This is the middle member of the contact bumper that a driverless stacker pushes ahead of itself at shin height. At both ends it is welded to side members with a face 70 mm high and 20 deep, which turn back by 40°, then bend again to run straight back, and end 149 further out and 237 further back; the corners, taken along the middle of the depth, are 588 apart. From the centre, two sprung rods hold it from behind at ±170, each through a pair of welded lugs 40 wide, and push with 200 N together at full travel. It meets pallets, walls and ankles every day, and somebody will stand on it or on a side member, with 900 N. 200 a year.

A bumper gets scraped, and paint would soon look shabby, so the tube is bare 304 stainless. It is a stock-type rectangular section, 70 x 20 with a 2 mm wall and R3 corners, which gives the full face height without any forming and no sharp edge at an ankle.

Each joint turns 40°, so both ends are sawn at 20° and the cut faces match the side members exactly. The front is then 595 mm long and the back 581.

Somebody's 900 N is worst on the rear end of a side member, 273 mm outside a rod and 237 behind the tube, and bends the tube with 245 N·m and twists it with 213. Standing 70 high, it sees 48 MPa from bending and 44 in shear, together about 90, and 304 yields at about 210. A 2 mm wall is therefore enough along the tube, but not at the lugs. The twist leaves through the nearer pair, 28 mm apart, which pulls and pushes at the flat back with 7.5 kN; by yield lines a 2 mm back gives way there at about 150 N·m, so a foot on the end of a side member buckles it. This tube must get a 3 mm wall, with R4 corners, which takes about 330. The tube has no holes: the lugs are welded straight to its flat back, so nothing has to be drilled or sealed.

CAD program (CadQuery, mm):

```python
"""Bumper front. x counts from one corner, so the centre between the rods is at x = 294; the back, which takes the lugs, faces +y."""

import math
import cadquery as cq


def tan(degrees):
    return math.tan(math.radians(degrees))


BUMPER_H = 70
BUMPER_D = 20
BUMPER_WALL = 2
BUMPER_R = 3
BUMPER_FRONT, BUMPER_FACET, BUMPER_RETURN, BUMPER_ANGLE = 588, 194, 112, 40  # along the middle of the tube


def rounded_bar(w, h, r, span):
    """A bar along x between two coordinates, with its long edges rounded."""
    a, b = span
    return cq.Workplane("YZ", origin=(a, 0, 0)).rect(w, h).extrude(b - a).edges("|X").fillet(r)


def box_tube(w, h, wall, r, span):
    return rounded_bar(w, h, r, span).cut(rounded_bar(w - 2 * wall, h - 2 * wall, r - wall, span))


BUMPER_MITRES = {"front": (BUMPER_FRONT, BUMPER_ANGLE / 2, -BUMPER_ANGLE / 2), "facet": (BUMPER_FACET, BUMPER_ANGLE / 2, BUMPER_ANGLE / 2 - 45), "return": (BUMPER_RETURN, 45 - BUMPER_ANGLE / 2, 0)}
which = "front"

length, start, end = BUMPER_MITRES[which]

# the plan between the two mitres, wider than the tube
y = BUMPER_D
plan = (
    cq.Workplane("XY")
    .polyline([
        (-y * tan(start), -y),
        (length - y * tan(end), -y),
        (length + y * tan(end), y),
        (y * tan(start), y),
    ])
    .close()
    .extrude(BUMPER_H, both=True)
)

result = box_tube(BUMPER_D, BUMPER_H, BUMPER_WALL, BUMPER_R, (-BUMPER_D, length + BUMPER_D)).intersect(plan)
```
